Needed: the member between a hull wall and a track's outer plate that backs up both runs of the belt. Origin on the wall's face at the drive axle; X runs to the idler.

- Wall to plate: 77 mm.
- Belt guides, 8 mm thick, must put their faces 80 mm above and below the axle line, centred 38.5 mm from the wall. The upper one is 66 mm wide, the lower one 76 mm. M4 screws every 142 mm from X 150 to 860; M6 screws at X 114 and 898, ±20 mm off centre.
- One step's edge can load the belt with 6 kN.
- Wheels of 170 mm turn at X 0 and X 1000 to 1020, 1.5 mm from the wall.
- Wall holes: M6 at X 260, 400, 540 and M10 at X 896, all ±48 mm high; 8 mm dowels at X 102 and 858. Screw heads of 13 mm stand at X 882 and 906. The M10 screws go into 20 mm posts, welded between this part and the plate.
- Out of the far wall stand an 18 mm screw head, 12 mm high, at X 193 and 32 mm up, and two 10 mm needles, 7 mm high, at X 297 and 333 and 28 mm up. Leads pass both walls at X 470 and the far one at X 362, 33 mm up.
- It must come off the wall for a belt change.
- 400 a year.

The two guide seats are 144 mm apart and the wall is flat, which makes a channel: web on the wall, flanges under the guides. It is laser-cut from 4 mm S355 and folded with 6 mm inside radii.

The flanges run the full 77 mm and are welded to the outer plate. The lower guide ends 0.5 mm short of that plate, and a bead outside would lift it, so the seams go inside the channel, through the web's windows and the open ends. As free cantilevers they would see 6 kN at 34.5 mm from the web. If 100 mm of length shares that, it is 780 MPa. Held at both edges, it falls to about 140 MPa if they are clamped. One-sided seams on a 5 mm plate give way a little; if both edges only hinge, it is 205 MPa, still under the steel's 355.

The channel runs from X 66 to 934. Round cuts of 90 mm radius in the web clear the wheels, and a 20 mm notch clears the screw heads. Five windows take weight out of the web and leave room for the leads and for what stands out of the far wall. The M6 places get holes for clinch nuts, so the screws go in from inside the hull. Dowel holes and guide threads are made after welding, because they set the alignment.

The model, in build123d:

```python
"""Track beam."""

import math
from build123d import *

WHEELBASE = 1012
BELT_Y = 288.5
SLACKEN = 12
WALL_Y = 245
PLATE_T = 5
PLATE_Y = 327
BEAM_X, BEAM_H, BEAM_T, BEAM_R, BEAM_GAP_R = (66, 934), 144, 4, 6, 90
BEAM_SCREWS_X, BEAM_SCREW_Z = (260, 400, 540), 48
POST_X = 896
BEAM_WINDOWS = [(115, 235), (285, 375), (425, 515), (565, 690), (715, 845)]
BEAM_WINDOW_H, BEAM_NOTCH, WINDOW_R = 104, (872, 20), 15
FRAME_DOWELS_X = (102, 858)
GUIDE_SCREWS_X = tuple(range(150, 861, 142))
SHOE_TIP = 38
SHOE_SCREWS = [(76, y) for y in (-20, 20)]
DOWEL_D = 8
CLEAR = {3: 3.2, 4: 4.5, 5: 5.5, 6: 6.6, 8: 9, 10: 11, 12: 13.5}
CLINCH = {4: (5.4, 7.9, 2), 5: (6.4, 8.7, 2), 6: (8.7, 11, 4)}  # shank, body, height
SIDES = (-1, 1)


def sin(degrees):
    return math.sin(math.radians(degrees))


def cos(degrees):
    return math.cos(math.radians(degrees))


def polar(r, degrees, centre=(0, 0)):
    return (centre[0] + r * cos(degrees), centre[1] + r * sin(degrees))


def heading(a, b):
    return math.degrees(math.atan2(b[1] - a[1], b[0] - a[0]))


WALL_OUT = WALL_Y + PLATE_T
BEAM_L, BEAM_W = BEAM_X[1] - BEAM_X[0], PLATE_Y - WALL_OUT
BEAM_HOLES = [(x, s * BEAM_SCREW_Z) for x in BEAM_SCREWS_X for s in SIDES]
POST_HOLES = [(POST_X, s * BEAM_SCREW_Z) for s in SIDES]
SHOE_HOLES = [(x, y) for run, y in SHOE_SCREWS for x in (SHOE_TIP + run, WHEELBASE - SHOE_TIP - run)]


def place(origin, z_dir=(0, 0, 1), x_dir=(1, 0, 0)):
    return Plane(origin, x_dir=x_dir, z_dir=z_dir).location


def across(x, y, z, way, turn=0):
    """Z runs along the part's Y, the given way; X runs along the part's X, raised toward its Z by turn."""
    return place((x, y, z), (0, way, 0), (cos(turn), 0, sin(turn)))


def bent(line, t, r, plane):
    """Section of a folded sheet: the metal lies to the left of the line, r is the inside radius."""
    ways = [heading(a, b) for a, b in zip(line, line[1:])]
    with BuildSketch(plane) as section:
        with BuildLine():
            ends = []
            for off in (0, t):
                first = here = polar(off, ways[0] + 90, line[0])
                for corner, a, b in zip(line[1:], ways, ways[1:]):
                    turn = (b - a + 180) % 360 - 180
                    hand = math.copysign(1, turn)
                    outer = r + t if turn > 0 else r
                    centre = polar(outer, a + 90 * hand, polar(-outer * math.tan(math.radians(abs(turn) / 2)), a, corner))
                    arc = [polar(outer - hand * off, a - 90 * hand + turn * f, centre) for f in (0, 0.5, 1)]
                    Line(here, arc[0])
                    ThreePointArc(*arc)
                    here = arc[2]
                last = polar(off, ways[-1] + 90, line[-1])
                Line(here, last)
                ends.append((first, last))
            for a, b in zip(*ends):
                Line(a, b)
        make_face()
    return section.sketch


half = BEAM_H / 2
with BuildPart() as beam:
    extrude(bent([(-half, BEAM_W), (-half, 0), (half, 0), (half, BEAM_W)], BEAM_T, BEAM_R, Plane.YZ.offset(BEAM_X[0])), amount=BEAM_L)
    with BuildSketch():
        with Locations((0, 0), (WHEELBASE - SLACKEN, 0)):
            Circle(BEAM_GAP_R)
        for x0, x1 in BEAM_WINDOWS:
            with Locations(((x0 + x1) / 2, 0)):
                RectangleRounded(x1 - x0, BEAM_WINDOW_H, WINDOW_R)
        with Locations((BEAM_X[1], 0)):
            SlotOverall(2 * (BEAM_X[1] - BEAM_NOTCH[0]), BEAM_NOTCH[1])
        with Locations(*BEAM_HOLES):
            Circle(CLINCH[6][0] / 2)
        with Locations(*POST_HOLES):
            Circle(CLEAR[10] / 2)
        with Locations(*[(x, 0) for x in FRAME_DOWELS_X]):
            Circle(DOWEL_D / 2)
    extrude(amount=BEAM_T, mode=Mode.SUBTRACT)
    with Locations(*[across(x, 0, BELT_Y - WALL_OUT, 1) for x in GUIDE_SCREWS_X]):
        Cylinder(4 / 2, BEAM_H, mode=Mode.SUBTRACT)
    with Locations(*[across(x, 0, BELT_Y - WALL_OUT + y, 1) for x, y in SHOE_HOLES]):
        Cylinder(6 / 2, BEAM_H, mode=Mode.SUBTRACT)

result = beam.part
```
